For a small teaching robot we need the upper floor that carries its controller. People should be able to look through it. Datum: centre line, y positive to the rear, mm.

It rests on four M3 standoffs at (±27.5, 9) and (±18, 50). The controller stands on M3 standoffs, with nuts underneath, at (−14.6, 8.5), (−13.4, 56.8), (37.4, 13.6) and (37.4, 41.6).

A servo comes up from below and reaches just past the floor's top. It is 12.2 wide and 22.8 long, centred at (8, 20.1), and its lead leaves at the rear. In front, a battery bracket has its rear face at y 1.5. It bends back when cells are pressed in with 40 N, and the floor should catch it within 0.3.

Pushing a circuit board onto the controller also takes 40 N, downward. Plan for 200 a year.

A see-through floor with holes and one opening is a plain laser job in 3 mm clear acrylic.

The front edge is straight at y 1.7. It is drawn 0.2 behind the battery bracket, enough to assemble, and takes the push edge-on, where sheet is stiffest. The floor is 84 wide because the controller's right-hand standoffs are 37.4 out; about 2.9 of material remains beyond their holes. Behind y 48 the sides taper to 44 wide at y 62.5, past the last standoff.

The opening for the servo is 14.2 x 26.8. It clears the case by 1 at the sides and front, and by 3 at the rear for the lead.

When a board is pushed on, each controller standoff gets about 10 N. The right rear one is 21 from its support. Even on a strip only 20 wide, 210 N mm gives 7 MPa, which acrylic stands easily.

All eight holes are 3.4, for easy alignment. On M3 screws that alone would also let the floor sit 0.2 too far back, 0.4 from the battery bracket, which misses the 0.3. So the floor is pressed forward against the bracket while the screws above and below its four standoffs are tightened; the same 0.2 of play, taken forward, closes the drawn gap. At 0.15 N m each screw clamps with about 250 N; even with a friction of only 0.1, the four then hold 100 N against the push of 40. Outer corners have a 1.5 radius.

The model, in OpenSCAD:

```openscad
// Deck.

$fn = 96;

ACRYLIC = 3;  // extruded sheet, ISO 7823-2, which strays by 0.3 at most; annealed after cutting
ALUMINIUM = 1.5;
M3_WIDE_HOLE = 3.4;
CORNER_R = 1.5;
PIVOT_X = 17.5;
PIVOT_Y = -46.5;
JAW_ARM = 10.5;
JAW_ARM_ANGLE = 27;
JAW_PIN = [JAW_ARM * sin(JAW_ARM_ANGLE), -JAW_ARM * cos(JAW_ARM_ANGLE)];
LINK_L = 24.5;
PIN_X = PIVOT_X + JAW_PIN[0];
PIN_Y = PIVOT_Y + JAW_PIN[1];
LINK_ANGLE = acos(PIN_X / LINK_L);
CENTRE_Y = PIN_Y + LINK_L * sin(LINK_ANGLE);
SLIDER_L = 49;
COUPLER_L = 22;
CRANK = 8;
WRIST_Y = CENTRE_Y + SLIDER_L;
SERVO_Y = WRIST_Y + COUPLER_L;
SERVO_L = 22.8;
SERVO_W = 12.2;
SERVO_MID = -5.3;
SERVO_MID_Y = SERVO_Y + SERVO_MID;
DECK_HALF = 42;
DECK_REAR_HALF = 22;
DECK_FRONT = ALUMINIUM + 0.2;  // backs the battery bracket when cells are pressed in; pressed against it while the screws are tightened
DECK_SHOULDER = 48;
DECK_REAR = 62.5;
FRONT_POSTS = [[-27.5, 9], [27.5, 9]];
REAR_POSTS = [[-18, 50], [18, 50]];
UNO_X = -28.6;
UNO_Y = 6;
UNO_HOLES = [[13.97, 2.54], [15.24, 50.8], [66.04, 7.62], [66.04, 35.56]];
UNO_POSTS = [for (p = UNO_HOLES) [UNO_X, UNO_Y] + p];

eps = 0.01;

// An outline from the corners of its right half.
function both_sides(half) =
    concat(half, [for (i = [len(half) - 1 : -1 : 0]) [-half[i][0], half[i][1]]]);

module round_corners(r) {
    offset(r = r) offset(delta = -r) children();
}

module plan() {
    difference() {
        round_corners(CORNER_R)
            polygon(both_sides([[DECK_HALF, DECK_FRONT], [DECK_HALF, DECK_SHOULDER], [DECK_REAR_HALF, DECK_REAR]]));
        translate([CRANK, SERVO_MID_Y + 1])  // clears the servo's bottom and its lead
            round_corners(CORNER_R)
                square([SERVO_W + 2, SERVO_L + 4], center = true);
    }
}

module deck() {
    difference() {
        linear_extrude(height = ACRYLIC) plan();
        for (p = concat(FRONT_POSTS, REAR_POSTS, UNO_POSTS))
            translate([p[0], p[1], -eps])
                cylinder(h = ACRYLIC + 2 * eps, d = M3_WIDE_HOLE);
    }
}

deck();
```
